We need the elevator for a twin-boom drone, 400 a year. It lies between two fins and hinges on the lower skin of the tailplane. Take the middle of the hinge line as datum, with y to the right.

The cut-out in the tailplane runs from y = -182 to 182, and its front edge is 0.6 ahead of the hinge line. The section there is 12 thick at the hinge line and runs out to 3 at the trailing edge, 48 behind it. Hinges sit at y = ±120, each on a plywood pad 6 thick, up to 36 wide and reaching 18.5 back. Their pins are 1.3 below the lower skin. The control horn is on the upper skin at y = 9, 21 behind the hinge line, on a plywood pad 24 x 20 x 3. Two M2 nuts, 5.5 apart, sit under that pad.

It moves 14° up and down. The servo can pull 20 N on the horn. It works outdoors in dry weather, far behind the balance point, so keep it light.

The surface is only 12 thick and must be light, so it is solid bead foam from a two-part mould, with the 3 mm trailing edge that beads can still fill. Plywood takes the hinge and horn loads.

With the hinge line at the bottom, the gap has to open at the top. The front face leans back 22°, which leaves room beyond the 14° of upward travel. It starts 0.6 behind the hinge line. Each end is 1.5 short of the cut-out, so the piece is 361 long.

The two hinge seats are 6 deep from the lower skin. The horn's seat is 3 deep in the upper skin. Under it there is too little foam for a blind pocket: a floor below the nuts would be thinner than beads fill well. I therefore take the nuts' slot, 5.6 wide, right through to the lower skin. That also leaves the nuts within reach.

The model, in CadQuery:

```python
"""Elevator, in its place on the drone: x runs aft from the nose, y to the right, z up.

The middle of the hinge line is at x = 1289, y = 0, z = 114.
"""

import math
import cadquery as cq

GLUE = 0.1  # play of a glued seat
PLY = 3
TRAILING_EDGE = 3  # of every trailing edge, as thin as beads fill
ARM_Y, ARM_Z = 217.5, 120
EVEN_SIDED = [(0, 0), (0, 0.7), (0.15, 1.5), (0.5, 1), (1, 0)]
ELEVATOR_Y, ELEVATOR_X, ELEVATOR_HINGES, ELEVATOR_HORN = 182, 1289, (62, 302), 191
FLAP_GAP, FLAP_END_GAP, FLAP_BEVEL = 0.6, 1.5, 22
HINGE_PAD, HINGE_PAD_THICK = [(1.5, 13), (8, 13), (10, 18), (18.5, 18)], 6
HORN_AFT = 21
HORN_PAD = (24, 20)
HORN_SCREWS = (0.5, 6)
HORN_NUT_ROOM = 5.6
TAIL_X, TAIL_HALF_THICK = (1150, 1337), 10


def middle(limits):
    return (limits[0] + limits[1]) / 2


def extent(limits):
    return limits[1] - limits[0]


def both_sides(edge):
    """A closed outline from the points of its right half."""
    return [*((x, -y) for x, y in edge), *reversed(edge)]


def aerofoil(y):
    upper, lower = (
        [cq.Vector(TAIL_X[0] + extent(TAIL_X) * s, y, ARM_Z + side * (TAIL_HALF_THICK * h + TRAILING_EDGE / 2 * s)) for s, h in EVEN_SIDED]
        for side in (1, -1)
    )
    return cq.Wire.assembleEdges([
        cq.Edge.makeBezier(upper[::-1]),
        cq.Edge.makeBezier(lower),
        cq.Edge.makeLine(lower[-1], upper[-1]),
    ])


def ordinate(curve, share):
    """Height of a section's curve at a share of its chord."""
    low, high = 0, 1
    for _ in range(40):
        t = (low + high) / 2
        s, h = (sum(math.comb(4, i) * t ** i * (1 - t) ** (4 - i) * point[k] for i, point in enumerate(curve)) for k in (0, 1))
        low, high = (t, high) if s < share else (low, t)
    return h


def tail_z(x, side):
    share = (x - TAIL_X[0]) / extent(TAIL_X)
    return ARM_Z + side * (TAIL_HALF_THICK * ordinate(EVEN_SIDED, share) + TRAILING_EDGE / 2 * share)


def on_skin(x, y, side):
    """A plane on the upper (1) or lower (-1) skin, with its x aft and its normal outwards."""
    rise = (tail_z(x + 8, side) - tail_z(x - 8, side)) / 16
    return cq.Plane(origin=(x, y, tail_z(x, side)), xDir=(1, 0, rise), normal=(-rise * side, 0, side))


# The moving surface, cut from the skin
tail_skin = cq.Workplane(obj=cq.Solid.makeLoft([aerofoil(-ARM_Y), aerofoil(ARM_Y)]))
flap_plan = (
    cq.Workplane("XY", origin=(ELEVATOR_X + FLAP_GAP, 0, 90))
    .box(90, 2 * (ELEVATOR_Y - FLAP_END_GAP), 110, centered=(False, True, False))
)
elevator = tail_skin.intersect(flap_plan)

# Bevel along the hinge line
bevel = (
    cq.Workplane("XZ", origin=(ELEVATOR_X, 250, tail_z(ELEVATOR_X, -1)))
    .polyline([(-2, 2), (FLAP_GAP, 2), (FLAP_GAP + 20 * math.tan(math.radians(FLAP_BEVEL)), 22), (-2, 22)])
    .close()
    .extrude(500)
)
elevator = elevator.cut(bevel)

# Seats of the hinge pads
pad_points = both_sides([(-3, HINGE_PAD[0][1]), *HINGE_PAD[1:]])
hinge_pad_plan = cq.Sketch().polygon([*pad_points, pad_points[0]]).vertices().fillet(1.5)
for station in ELEVATOR_HINGES:
    hinge_pad = (
        cq.Workplane(on_skin(ELEVATOR_X, station - ELEVATOR_Y, -1))
        .workplane(offset=-HINGE_PAD_THICK)
        .placeSketch(hinge_pad_plan)
        .extrude(HINGE_PAD_THICK + 3)
    )
    elevator = elevator.cut(hinge_pad)

# Seat of the horn's pad and the room for its nuts
horn = on_skin(ELEVATOR_X + HORN_AFT, ELEVATOR_HORN - ELEVATOR_Y, 1)
horn_pad_plan = cq.Sketch().rect(HORN_PAD[0] + GLUE, HORN_PAD[1] + GLUE).vertices().fillet(3)
horn_pad = cq.Workplane(horn).workplane(offset=-PLY).placeSketch(horn_pad_plan).extrude(PLY + 3)
nut_room = (
    cq.Workplane(horn)
    .workplane(offset=-PLY - TAIL_HALF_THICK)
    .center(middle(HORN_SCREWS), 0)
    .slot2D(extent(HORN_SCREWS) + HORN_NUT_ROOM, HORN_NUT_ROOM)
    .extrude(PLY + TAIL_HALF_THICK)
)
elevator = elevator.cut(horn_pad).cut(nut_room)

result = elevator
```
